Carrier plates, 6 mm thick and up to 399 mm long from front to rear, are loaded by hand into a robot's fixture, and their front edge has to be stopped and kept from lifting. The fixture is an 8 mm plate; heights count from its underside. The carrier lies in a recess with its floor at 7.5 mm and comes right up to the fixture's front edge. That edge face has two M3 threads, 56 mm apart at 4 mm height, for each of the two places, and each place offers 79 mm of straight edge. The part may cover up to 30 mm of the carrier. Someone may lever a carrier up with 100 N. Plates slide in and out all day. Total: 600 a year.

The part hooks over the fixture's edge. A leg 7 mm thick is screwed to the edge face and stops the carrier; a lip reaches 23 mm in over it. The lip's underside is at 14.5 mm, so there are 7 mm above the recess for a 6 mm plate, enough to tip it in without a struggle.

The lip is 3.5 mm thick and 78 mm long. A carrier levered up by its rear edge turns on its front edge, so 100 N at 399 mm becomes 1,735 N at 23 mm, where the lips end, or 867 N for each of the two. A lip then sees 19,950 N mm on 159 mm³, which is 125 MPa; 6061-T6 yields at about 240 MPa. I mill it from 6061-T6 and hard anodise it, because the sliding plates would soon score bare aluminium.

The two M3 screws sit in counterbores, 3.5 mm deep, so no heads stand out where hands load plates. For the same reason the top edges have a 0.8 mm chamfer, and the upright corners a 2 mm radius.

The levered carrier also tips the leg about its lower edge, 4 mm below the screws, and pulls each screw with about 2,490 N. Stainless A2-70 screws yield at 2,260 N, so these must be class 12.9, tightened to 2 N m.

The model, in FreeCAD:

```python
"""Front stop."""

import FreeCAD as App
import Part
from FreeCAD import Vector

CLEARANCE = {2.5: 2.9, 3: 3.4, 4: 4.5, 5: 5.5, 6: 6.6}  # ISO 273, medium
COUNTERBORE = {3: 6.5, 4: 8, 5: 9.5}  # for ISO 4762 heads
FIXTURE_T = 8
EDGE_BREAK = 0.8
STOP_L = 78
STOP_LEG = 7
STOP_LIP = 23
STOP_H = 18
STOP_LIP_T = 3.5
STOP_SCREW_X = 28
FRONT = Vector(0, -1, 0)
SIDES = (-1, 1)


def block(x0, x1, y0, y1, z0, z1):
    return Part.makeBox(x1 - x0, y1 - y0, z1 - z0, Vector(x0, y0, z0))


def drill(points, way, d, depth):
    """Holes in a face that looks along way."""
    return [Part.makeCylinder(d / 2, depth, p, way * -1) for p in points]


def counterbore(points, way, size, depth):
    return drill(points, way, CLEARANCE[size], depth) + drill(points, way, COUNTERBORE[size], size + 0.5)


stop = block(-STOP_L / 2, STOP_L / 2, -STOP_LEG, STOP_LIP, 0, STOP_H)
stop = stop.makeFillet(2, [e for e in stop.Edges if abs(e.CenterOfMass.z - STOP_H / 2) < 1e-3])
stop = stop.makeChamfer(EDGE_BREAK, [e for e in stop.Edges if e.CenterOfMass.z > STOP_H - 1e-3])
stop = stop.cut(block(-STOP_L, STOP_L, 0, STOP_LIP, 0, STOP_H - STOP_LIP_T))  # work 6 thick slides under the lip
screws = [Vector(s * STOP_SCREW_X, -STOP_LEG, FIXTURE_T / 2) for s in SIDES]
for hole in counterbore(screws, FRONT, 3, STOP_LEG):
    stop = stop.cut(hole)

result = stop.removeSplitter()
Part.show(result)
```
